A nozzle blows oil vapour sideways out of a pump's jet stack, driving gas into the outlet arm.

Radii are from the pump's axis.
- It is welded into the stack's sheet steel wall: outside radius 280, 2 thick. A round hole will be cut to suit.
- Vapour behind it is at 1.7 mbar and about 230 °C; in front is near vacuum.
- Thrust needed: at least 0.2 N, along the axis.
- It aims at a window 106 wide and 62 high in the shell, whose bore has radius 320.
- The stack is lowered down that bore with the nozzle in place, so nothing may pass radius 316. Inwards there is room to radius 260.
- Washed in solvent; 60 a year.

Thrust sets the throat. A nozzle that widens after its throat gives about 1.42 × pressure × throat area, so a 36 bore yields 170 Pa × 1,018 mm² × 1.42 = 0.25 N.

From the throat the bore opens to 46 over 30 mm, about 9.5° a side, so the vapour speeds up along the axis. The mouth is 52 outside, smaller than the window both ways.

I turn it from S235, which welds to the sheet wall, and nickel plate it. The wall is 3 mm. The first 12 mm outside is a plain 42 neck, which passes through the stack's wall; the wider cone stays outside, so the nozzle goes in from there. With the neck's end at radius 270, the mouth's edge reaches 313 and clears the bore. A 2 mm chamfer leads vapour into the throat.

The model, in build123d:

```python
"""Ejector. A throat and a widening cone; with vapour at 1.7 mbar behind it, its thrust is 0.25 N.

z runs outward along the nozzle's axis from the neck's end, which sits at radius 270 from the pump's axis.
"""

from build123d import *

EJECTOR_D = 42
EJECTOR_MOUTH = 52
EJECTOR_T = 3
EJECTOR_NECK = 12
EJECTOR_L = 42


def rim(p, d, *heights):
    return [e for e in p.edges().filter_by(GeomType.CIRCLE) if abs(e.radius - d / 2) < 0.01 and any(abs(e.arc_center.Z - z) < 0.01 for z in heights)]


outside = [(EJECTOR_D / 2, 0), (EJECTOR_D / 2, EJECTOR_NECK), (EJECTOR_MOUTH / 2, EJECTOR_L)]
with BuildPart() as p:
    with BuildSketch(Plane.XZ):
        Polygon(*outside, *[(r - EJECTOR_T, z) for r, z in reversed(outside)], align=None)
    revolve(axis=Axis.Z)
    chamfer(rim(p, EJECTOR_D - 2 * EJECTOR_T, 0), 2)

result = p.part
```
